It joins a plastic cutting disc to the shaft of its motor, and has to keep the disc true at 3,000 rpm.

Heights are in mm from the disc's upper face, upward positive:
- Shaft: 8 across with a flat 0.8 deep. Above, at 9, it steps out to 10 across. Below −2.5 it carries an M6 thread for a lock nut, 10 across flats.
- Disc: a round recess, 13.3 across and 11.5 deep, in the middle of its upper face. Three M4 screws come up from below on a circle of 25.
- Motor housing: its floor hangs at 15.
- Torque is 0.28 N m, with peaks of 0.5. A lost blade leaves 25 N out of balance.
- Wet grass sap; the disc is taken off for service.
- 100,000 a year, for two discs a mower.

Running true comes first, so the bore is long and close: 12 mm of it at 8.04 mm on an 8 mm shaft. The blank is die-cast in A380 with a cored hole, then broached to the shaft's round and flat, which sets fit and drive together.

The flange is clamped between the shaft's step at 9 mm and the lock nut, whose seat is the end of a spigot that reaches 3 mm into the disc. The same spigot, 13 mm across at its root, centres the disc in its recess to within 0.15 mm. With about 150 g of disc and blades that is 0.15 × 0.00015 × 314² = 2 N out of balance, small beside a lost blade's 25 N.

The nut's seat is narrow. An M6 nut bears to about 9 mm across, which round the 8.04 mm bore leaves π / 4 × (9² − 8.04²) = 13 mm². The usual 6,000 N of an M6 would press on it with 460 MPa, and A380 yields at about 160. So the nut must be tightened to only 2 N m above its own running torque: 2 / (0.2 × 0.006) = 1,700 N, or 130 MPa.

The disc bears on a plate 36 mm across and 5 mm thick. Three M4 threads go right through it. At the peak of 0.5 N m each screw carries 0.5 / 0.0125 / 3 = 13 N, so they could be fewer or smaller for strength; three keep the disc flat on its seat. For service only these come out, and the nut stays tight. The top ends 6 mm below the motor's housing.

The model, in FreeCAD:

```python
"""Disc flange. z = 0 lies 5 mm below the disc's upper face."""

import math
import FreeCAD as App
import Part
from FreeCAD import Vector

WALL = 3
DISC_Z = 2
DISC_SCREW_R = 12.5
FLANGE_TOP = 14


def rise(degrees):
    return math.tan(math.radians(degrees))


def around(radius, count, start=0):
    turns = [math.radians(start + k * 360 / count) for k in range(count)]
    return [(radius * math.cos(t), radius * math.sin(t)) for t in turns]


def post(x, y, root, tip, d, draft=1.0):
    """An upright boss or core pin, d across at its tip and thicker at its root."""
    height = tip - root
    return Part.makeCone(d / 2 + height * rise(draft), d / 2, height, Vector(x, y, root))


def drilled(x, y, top, bottom, d):
    return Part.makeCylinder(d / 2, bottom - top, Vector(x, y, top))


def shaft_flat(z0, z1, d):
    """The cutter motor's 8 mm shaft with its flat."""
    x0 = d / 2 - 0.8
    return drilled(0, 0, z0, z1, d).cut(Part.makeBox(9 - x0, 18, z1 - z0, Vector(x0, -9, z0)))


def edges_at(shape, z):
    return [e for e in shape.Edges if isinstance(e.Curve, Part.Circle) and abs(e.CenterOfMass.z - z) < 1e-3]


machined = True

top = DISC_Z + WALL
spigot = Part.makeCone(6.4, 6.5, WALL, Vector(0, 0, DISC_Z))
disc = Part.makeCone(18, 17.8, 5, Vector(0, 0, top))
hub = Part.makeCone(8, 7.8, FLANGE_TOP - top - 5, Vector(0, 0, top + 5))
flange = disc.multiFuse([spigot, hub]).removeSplitter()

# rim and foot of the hub, then the hub's upper edge
flange = flange.makeFillet(1, edges_at(flange, top + 5))
flange = flange.makeFillet(0.5, edges_at(flange, FLANGE_TOP))

if machined:
    flange = flange.cut(shaft_flat(DISC_Z, FLANGE_TOP, 8.04))
    for x, y in around(DISC_SCREW_R, 3):
        flange = flange.cut(drilled(x, y, top, top + 6, 4))
else:
    flange = flange.cut(post(-0.4, 0, DISC_Z, FLANGE_TOP, 5.6, 2.5))

result = flange
Part.show(result)
```
